Inside a mower's sealed chassis, two battery packs stand on the floor with the main circuit board above them. One part, 20,000 a year, has to carry the board and keep the packs down.

Origin: chassis floor, on the centreline, under the wheel axle; x forward.

- Packs: 42 x 98 x 72 mm high, 560 g, centred at (-80, ±54). Each has a foam pad on top, 30 x 80 x 3 mm.
- Support: chassis bosses 11.5 mm high at (31, ±108) and (-122, ±86), for 4.2 mm screws.
- Board: 150 x 200 mm, centred at x = -42, underside at 91.5 mm. Fixing holes at x = -110, -42 and 26, y = ±93, for 2.9 mm screws. Plugs are pushed in from above.
- Wheel motors: 42 mm across, axis at x = 0 and 60.5 mm high, from y = ±70 outward.
- Chassis wall: x = -133.7 at the rear.
- Parcel drops: 20 g, or 110 N upward from each pack.
- The board's heat must reach the air below.

The motors' tops are at 81.5 mm and the board lies at 91.5, which leaves 10 mm for a plate between them. The plate is 2.5 mm thick with its underside at 83.5 mm, so it clears the motors by 2 mm. Next to batteries the plastic should not feed a fire, so it is ABS of grade V0, injection moulded with drafted ribs.

Four hollow legs reach down to the bosses. Being hollow, they keep an even wall of about 2.4 mm, and the screws go down inside them. Over each pack four cross ribs press the 3 mm foam to 2 mm, which takes up the pack's height tolerance. Two long ribs reach 6 mm below the packs' tops, keep them from tipping and stiffen the plate against the 110 N.

Six bosses hold the board 5.5 mm above the plate. Six thin props stand under its rows of plugs. Four of them stand on or close to the long ribs, so the board does not bend there when plugs are pushed in. The front pair, at x = 30, stands far from them: on the bare plate, a push of 40 N on a plug between them would bend plate and board by about 3 mm. So a third rib runs under the plate from one front leg to the other, 2 mm thick and 15 mm deep. It passes 9 mm ahead of the motors. With the 34.5 mm of plate between the window and the front edge it makes a beam of about 2,100 mm⁴. Over the 216 mm between the legs, in ABS of 2,300 N/mm², 40 N would bend that by 1.7 mm with loose ends and by 0.4 mm with clamped ones. The legs are about as stiff in section and a third as long, so they hold the ends nearly fast, and the bend is about 0.7 mm. A 50 x 60 mm window lets the board's heat down into the chassis.

The model, in build123d:

```python
"""Board holder. Carries the main board, and holds both batteries down.

Z counts from the ground, which lies 65.5 mm below the brief's origin on the chassis floor; X and Y are the same.
"""

import math
from build123d import *

SIDES = (1, -1)  # left, right
BIG_CLEAR = 4.6
SMALL_PILOT = 2.3
SMALL_BOSS = 6.2


def lean(degrees):
    return math.tan(math.radians(degrees))


def revolved(*profile):
    """A solid of revolution about Z from (radius, height) corners."""
    return Solid.revolve(Face(Wire.make_polygon([(r, 0, z) for r, z in profile])), 360, Axis.Z)


def cone(root, tip, d, draft=1):
    """A round boss or core pin along Z, d across at its tip."""
    return revolved((0, root), (d / 2 + abs(tip - root) * lean(draft), root), (d / 2, tip), (0, tip))


def rounded(corners):
    """A face in XY from corners (x, y) or (x, y, radius)."""
    face = Face(Wire.make_polygon([c[:2] for c in corners]))
    for c in corners:
        if len(c) > 2:
            face = face.fillet_2d(c[2], [face.vertices().sort_by_distance((*c[:2], 0))[0]])
    return face if face.normal_at().Z > 0 else -face


def oblong(length, width, radius):
    return rounded([(sx * length / 2, sy * width / 2, radius) for sx, sy in ((1, 1), (-1, 1), (-1, -1), (1, -1))])


def both_sides(half):
    """Corners or places on the left, and their mirror images."""
    return [*half, *((p[0], -p[1], *p[2:]) for p in half[::-1])]


def prism(face, root, tip, draft=0):
    """A face of XY drawn from root to tip along Z; with draft it narrows on the way."""
    way = Vector(0, 0, abs(tip - root))
    solid = Solid.extrude_taper(face, way, draft) if draft else Solid.extrude(face, way)
    return Pos(0, 0, root) * (solid if tip > root else solid.mirror(Plane.XY))


def turn(*profile, mode=Mode.ADD):
    add(revolved(*profile), mode=mode)


def boss(root, tip, d, draft=1):
    add(cone(root, tip, d, draft))


def core(root, tip, d, draft=0):
    add(cone(root, tip, d, draft), mode=Mode.SUBTRACT)


def pilot(mouth, tip, d):
    """A cored hole for a thread-forming screw, with its lead-in."""
    way = math.copysign(0.5, tip - mouth)
    turn((0, mouth - way), (d / 2 + 1, mouth - way), (d / 2, mouth + way), (d / 2, tip), (0, tip), mode=Mode.SUBTRACT)


def pocket(face, root, tip, draft=1):
    add(prism(face, root, tip, draft), mode=Mode.SUBTRACT)


def rib_set(runs, root, tip, thick=1.8):
    """Drafted ribs, each between two places and thick at its root."""
    ends = [(Vector(a), Vector(b)) for a, b in runs]
    return [Plane((a + b) / 2, x_dir=b - a, z_dir=(0, 0, 1)) * prism(Face.make_rect((b - a).length, thick), root, tip, 0.6) for a, b in ends]


def ribs(runs, root, tip, thick=1.8):
    add(rib_set(runs, root, tip, thick))


def inside_corners(solid):
    """The edges at which two faces meet in a sharp inside corner."""
    seen, corners = {}, []
    for face in solid.faces():
        for edge in face.edges():
            normal = face.normal_at(edge @ 0.5)
            if edge in seen and normal.get_angle(seen[edge]) > 30 and normal.cross(seen[edge]).dot(edge % 0.5) < 0:
                corners.append(edge)
            seen[edge] = normal
    return corners


def blend(builder, radius, where=lambda middle: True):
    """Rounds the sharp inside corners of what is built so far, or those whose middle lies where it says."""
    fillet([edge for edge in inside_corners(builder.part) if where(edge @ 0.5)], radius)


def level(z):
    return lambda middle: abs(middle.Z - z) < 0.01


def domed(solid, radius, end=-1):
    """A solid with the edges of its top face rounded, or with end = 0 those of its bottom face."""
    return solid.solid().fillet(radius, solid.faces().filter_by(lambda face: abs(face.normal_at().Z) > 0.9).sort_by(Axis.Z)[end].edges())


HULL = 3.5
FLOOR = [(-200, 62), (40, 62), (58, 86), (296, 86), (308, 104), (480, 104)]  # raised over the disc and the casters
PACK_X, PACK_Y, PACK_SIZE = -80, 54, (42, 98, 72)
PACK_PAD = (30, 80, 3)  # of foam, squeezed by a third
HOLDER_LEGS = both_sides([(31, 108), (-122, 86)])  # beside the main board, so that the holder lifts out with it
HOLDER_FOOT_Z, HOLDER_Z, MAIN_BOARD_Z = 77, 149, 157
MAIN_BOARD_X = -42
MAIN_HOLES = both_sides([(68, 93), (0, 93), (-68, 93)])
MAIN_PROPS = both_sides([(72, 24), (-72, 24), (-16, 46)])  # under the rows of plugs


def floor_z(x):
    return next(z for x1, z in FLOOR if x <= x1)


wall, top, pack_top = 2.5, HOLDER_Z + 2.5, floor_z(0) + HULL + PACK_SIZE[2]
with BuildPart() as holder:
    with BuildSketch(Plane.XY.offset(HOLDER_Z)):
        with Locations((-47.5, 0)):
            RectangleRounded(170, 214, 10)
        with Locations(HOLDER_LEGS[0], HOLDER_LEGS[-1]):
            Circle(10.5)
    extrude(amount=wall)
    ribs([((-120, side * 104.5), (18, side * 104.5)) for side in SIDES], top - 1, top + 10, 2.2)
    half = PACK_SIZE[0] / 2 + 1.6
    ribs([((x, -100), (x, 100)) for x in (PACK_X - half, PACK_X + half)], HOLDER_Z + 1, pack_top - 6, 2)
    ribs([(HOLDER_LEGS[0], HOLDER_LEGS[-1])], HOLDER_Z + 1, HOLDER_Z - 15, 2)  # from one front leg to the other, under the front props
    with Locations(*HOLDER_LEGS):
        add(domed(cone(HOLDER_Z + 1, HOLDER_FOOT_Z, 14.4), 2, 0))
    with Locations(*both_sides([(PACK_X, PACK_Y)])):
        ribs([((-half, y), (half, y)) for y in (-33, -11, 11, 33)], HOLDER_Z + 1, pack_top + PACK_PAD[2] - 1)
    blend(holder, wall / 2)
    with Locations((MAIN_BOARD_X, 0)), Locations(*MAIN_HOLES):
        boss(top - 1, MAIN_BOARD_Z, SMALL_BOSS)
    with Locations((MAIN_BOARD_X, 0)), Locations(*MAIN_PROPS):
        boss(top - 1, MAIN_BOARD_Z, 3)
    blend(holder, 0.6, level(top))
    with Locations((MAIN_BOARD_X, 0)), Locations(*MAIN_HOLES):
        pilot(MAIN_BOARD_Z, HOLDER_Z - 0.5, SMALL_PILOT)
    with Locations(*HOLDER_LEGS):
        add(domed(cone(top, HOLDER_FOOT_Z + wall, 9.6, 1), 0.7, 0), mode=Mode.SUBTRACT)
        core(HOLDER_FOOT_Z - 1, HOLDER_FOOT_Z + 4, BIG_CLEAR)
    with Locations((-22, 0)):
        pocket(oblong(50, 60, 10), HOLDER_Z - 1, top + 1, 0)  # lets the board's heat down into the tub

result = holder.part
```
